- Closes the front of a robot's box-shaped chest frame and carries equipment. 100 a year.
- Positions are (sideways, up) in mm from the frame's bottom middle.
- Frame, M4 threads: (0 and ±45, 6), (±113, 284 and 362), (±60, 380). Dowels, 4 mm: (±22, 6), (±113, 294 and 352), (±40, 380).
- In front: two 60 mm fans at (±36, 222), M3 holes 50 apart; a power board on M3 standoffs at (0 and ±65, 107 and 181).
- Behind: a brake resistor, M3 threads at (±20, 100).
- Covers take M3 or 2.9 mm tapping screws from behind at (±85, 262), (±52, 80) and (±45, 26).
- Cables pass at 40 to 86 up and at 282 to 360 up.
- Each shoulder drive puts up to 970 N, up or down, into the plate's side.

This is a flat plate with many holes, so it is laser-cut from 6 mm 6061. The holes are then drilled, reamed and tapped in a jig, because a laser edge is no seat for a dowel.

The nine M4 screws clamp the plate, and the dowels take the shoulder load if it slips. With two dowels a side, each then carries 485 N: 39 MPa of shear in the pin and 20 MPa of bearing in the plate.

Six millimetres also gives an M3 thread twelve turns, so fans and power board screw straight into the plate without nuts. Cover and resistor screws get clearance holes.

The outline is 385 mm high and 236 mm wide at the shoulders, and draws in to the narrow base. Two windows let the cables through, and 57 mm round openings match the fans. A further window lies behind the power board. All window corners are rounded.

CAD program (build123d, mm):

```python
"""Front plate."""

import math
from collections import namedtuple
from functools import cache
from build123d import *

WAIST_Z = 992
SHOULDER_Z = 1315
ARM_X = 183
PITCH = {2.5: 0.45, 3: 0.5, 4: 0.7, 5: 0.8, 6: 1, 8: 1.25, 10: 1.5, 12: 1.75}
CLEAR = {2.5: 2.9, 3: 3.4, 4: 4.5, 5: 5.5, 6: 6.6, 8: 9, 10: 11, 12: 13}
PRESSED = 0.02  # how much smaller a dowel's tight hole is
FRAME_DOWEL = (4, 12)
Seat = namedtuple("Seat", "origin out dowel")
SHOULDER_SEAT = Seat((112 - ARM_X, 0, 0), (1, 0, 0), (0, 1, 0))  # from the shoulder centre
FRAME_Y, FRAME_T, BASE_T, TOP_Z, TOP_T = 44, 6, 12, 375, 10
SHOULDER_H = SHOULDER_Z - WAIST_Z
BASE_SCREWS, TOP_SCREWS, SIDE_SCREWS = (-45, 0, 45), (-60, 60), (-39, 39)
BASE_DOWELS, TOP_DOWELS, SIDE_DOWELS = (-22, 22), (-40, 40), (-29, 29)
CHEST_POSTS, BELLY_POSTS = ((-85, 262), (85, 262), (-52, 80), (52, 80)), ((-45, 26), (45, 26))
FANS, FAN_PITCH = ((-36, 222), (36, 222)), 50
POWER_Z = 144
POWER_HOLES = [(x, z) for x in (-65, 0, 65) for z in (-37, 37)]
BRAKE_Z = 100
BRAKE_HOLES = (-20, 20)


def facing(origin, z_dir, x_dir=None):
    return Plane(origin=origin, x_dir=x_dir, z_dir=z_dir)


X, Y, Z = Vector(1, 0, 0), Vector(0, 1, 0), Vector(0, 0, 1)


def outline(*corners):
    """A face whose edge runs anticlockwise round circles (u, v, r); r = 0 is a sharp corner and r < 0 a hollow one."""
    if len(corners) == 1:
        return Face(Wire.make_circle(corners[0][2], Plane(corners[0][:2])))
    normals = [math.atan2(b[1] - a[1], b[0] - a[0]) - math.acos((a[2] - b[2]) / math.dist(a[:2], b[:2])) for a, b in zip(corners, corners[1:] + corners[:1])]
    on = lambda c, t: Vector(c[0] + c[2] * math.cos(t), c[1] + c[2] * math.sin(t))
    edges = []
    for k, c in enumerate(corners):
        come, go = normals[k - 1], normals[k]
        sweep_ = math.copysign(1, c[2]) * ((math.copysign(1, c[2]) * (go - come)) % math.tau)
        if c[2] and 1e-6 < abs(sweep_) < math.tau - 1e-6:
            edges.append(Edge.make_three_point_arc(on(c, come), on(c, come + sweep_ / 2), on(c, go)))
        edges.append(Edge.make_line(on(c, go), on(corners[(k + 1) % len(corners)], go)))
    return Face(Wire(edges))


def both_sides(*corners):
    """Corners of the right half, from the bottom up, followed by their mirror images."""
    return (*corners, *((-u, v, r) for u, v, r in corners[::-1] if u))


def box_of(u0, u1, v0, v1, r=0):
    return (u0 + r, v0 + r, r), (u1 - r, v0 + r, r), (u1 - r, v1 - r, r), (u0 + r, v1 - r, r)


def slab(axis, start, end, *corners, mode=Mode.ADD):
    """Extrudes an outline along x (drawn in y, z), y (in x, z) or z (in x, y) from start to end."""
    plane, way = {"x": (Plane.YZ.offset(start), X), "y": (Plane.XZ.offset(-start), Y), "z": (Plane.XY.offset(start), Z)}[axis]
    extrude(plane * outline(*corners), amount=end - start, dir=way, mode=mode)


def bore(places, *steps):
    """Stepped holes (diameter, depth), each from the face at its place, whose z points out of the metal."""
    profile = [(0, 0), *(p for k, (d, depth) in enumerate(steps) for p in ((d / 2, -steps[k - 1][1] if k else 0), (d / 2, -depth))), (0, -steps[-1][1])]
    tool = Solid.revolve(Face(Wire.make_polygon([(r, 0, z) for r, z in profile])), 360, Axis.Z)
    add([tool.moved(place) for place in places], mode=Mode.SUBTRACT)


def tapped(places, d, depth, through=False):
    bore(places, *([(d, depth)] if through else [(d, depth), (round(d - PITCH[d], 2), depth + 3 * PITCH[d])]))


def on_y(y, spots, way=1):
    return [facing((x, y, z), Y * way, Z).location for x, z in spots]


SIDE_X = ARM_X + SHOULDER_SEAT.origin[0] + 1  # the middle of a shoulder plate
FRAME_SCREWS, FRAME_DOWELS = ([(x, BASE_T / 2) for x in base] + [(s * SIDE_X, SHOULDER_H + z) for s in (1, -1) for z in side] + [(x, TOP_Z + TOP_T / 2) for x in top]
                              for base, side, top in ((BASE_SCREWS, SIDE_SCREWS, TOP_SCREWS), (BASE_DOWELS, SIDE_DOWELS, TOP_DOWELS)))
FAN_SCREWS = [[(x + s * FAN_PITCH / 2, z + t * FAN_PITCH / 2) for s in (1, -1) for t in (1, -1)] for x, z in FANS]
POWER_SCREWS, BRAKE_SCREWS = [(x, POWER_Z + z) for x, z in POWER_HOLES], [(x, BRAKE_Z) for x in BRAKE_HOLES]


def torso_plate(y):
    slab("y", y, y + FRAME_T, *both_sides((54, 6, 6), (104, 62, -40), (98, 256, 20), (110, 364, 8), (92, TOP_Z + TOP_T - 6, 6)))
    bore(on_y(y + FRAME_T, FRAME_SCREWS), (CLEAR[4], FRAME_T))
    bore(on_y(y + FRAME_T, FRAME_DOWELS), (FRAME_DOWEL[0] - PRESSED, FRAME_T))


@cache
def make_front_plate():
    y = -FRAME_Y - FRAME_T
    with BuildPart() as plate:
        torso_plate(y)
        for window in (box_of(-44, 44, 40, 86, 12), box_of(-36, 36, 122, 170, 12), box_of(-88, 88, 282, 360, 20), *([(x, z, 28.5)] for x, z in FANS)):
            slab("y", y, -FRAME_Y, *window, mode=Mode.SUBTRACT)
        bore(on_y(-FRAME_Y, (*CHEST_POSTS, *BELLY_POSTS, *BRAKE_SCREWS)), (CLEAR[3], FRAME_T))
        tapped(on_y(y, sum(FAN_SCREWS, POWER_SCREWS), -1), 3, FRAME_T, through=True)
    return plate.part


result = make_front_plate()
```
